The front of a hot vacuum chamber hangs on a cabinet's front wall at four points, two on each side of the chamber. This part links the chamber's side wall, 2.5 mm stainless 304, to one of them. One design must fit all four.
- It offers a flat seat that faces forward, for an M4 stud and a ceramic spacer 14 mm across. Their axis is 25.5 mm out from the chamber's side wall.
- A hoop round the chamber crosses that wall 19.5 mm behind the seat; the part may touch it.
- Insulation leaves 36 mm out from the wall and 34 mm in height, centred on the stud.
- Loads on the stud: about 33 N downward from the chamber's weight, and 40 N rearward from the door's springs.
- Temperature up to an estimated 265 °C.
- Quantity: 8,000 a year.

A seat standing out from a wall calls for a bent angle. I cut it from 4 mm stainless 304, the chamber's own material, so it welds to the thin wall and grows with it. It is passivated after welding.

The arm reaches 34 mm. The spacer's edge lies at 25.5 + 7 = 32.5 mm, so it rests fully on metal. The bend has an inside radius of 5 and takes the first 9 mm of the arm, well short of the spacer, which starts at 18.5.

The foot runs back 19.5 mm to the hoop, all the length there is. Behind the bend this leaves 10.5 mm lying flat on the wall.

At 30 mm wide, the lug sees at most 40 × 25.5 / (30 × 4² / 6) = 13 MPa from the springs. The weight acts across its width, where it is stiffer still.

The stud sits at mid-width, so the same piece fits left and right, above and below.

CAD program (FreeCAD, mm):

```python
"""Chamber lug. Its welded stud carries the ceramic spacer and leads the chamber into the front wall.

The seat lies on z = 0 and the chamber's side wall on x = 0; +z points forward in the oven, and y is upright."""

import math

import FreeCAD as App
import Part
from FreeCAD import Vector

LUG_T = 4
LUG_R = 5
LUG_W = 30
LUG_REACH = 34
LUG_FOOT = 19.5

# Section of folded sheet: LUG_R is the inside radius
y = -LUG_W / 2
outer = LUG_R + LUG_T
centre = Vector(outer, y, -outer)
diagonal = Vector(-math.sqrt(0.5), 0, math.sqrt(0.5))

p1 = Vector(LUG_REACH, y, 0)
p2 = Vector(outer, y, 0)
p3 = Vector(0, y, -outer)
p4 = Vector(0, y, -LUG_FOOT)
p5 = Vector(LUG_T, y, -LUG_FOOT)
p6 = Vector(LUG_T, y, -outer)
p7 = Vector(outer, y, -LUG_T)
p8 = Vector(LUG_REACH, y, -LUG_T)

section = Part.Wire([
    Part.LineSegment(p1, p2).toShape(),
    Part.Arc(p2, centre + diagonal * outer, p3).toShape(),
    Part.LineSegment(p3, p4).toShape(),
    Part.LineSegment(p4, p5).toShape(),
    Part.LineSegment(p5, p6).toShape(),
    Part.Arc(p6, centre + diagonal * LUG_R, p7).toShape(),
    Part.LineSegment(p7, p8).toShape(),
    Part.LineSegment(p8, p1).toShape(),
])

lug = Part.Face(section).extrude(Vector(0, LUG_W, 0))

result = lug
Part.show(result)
```
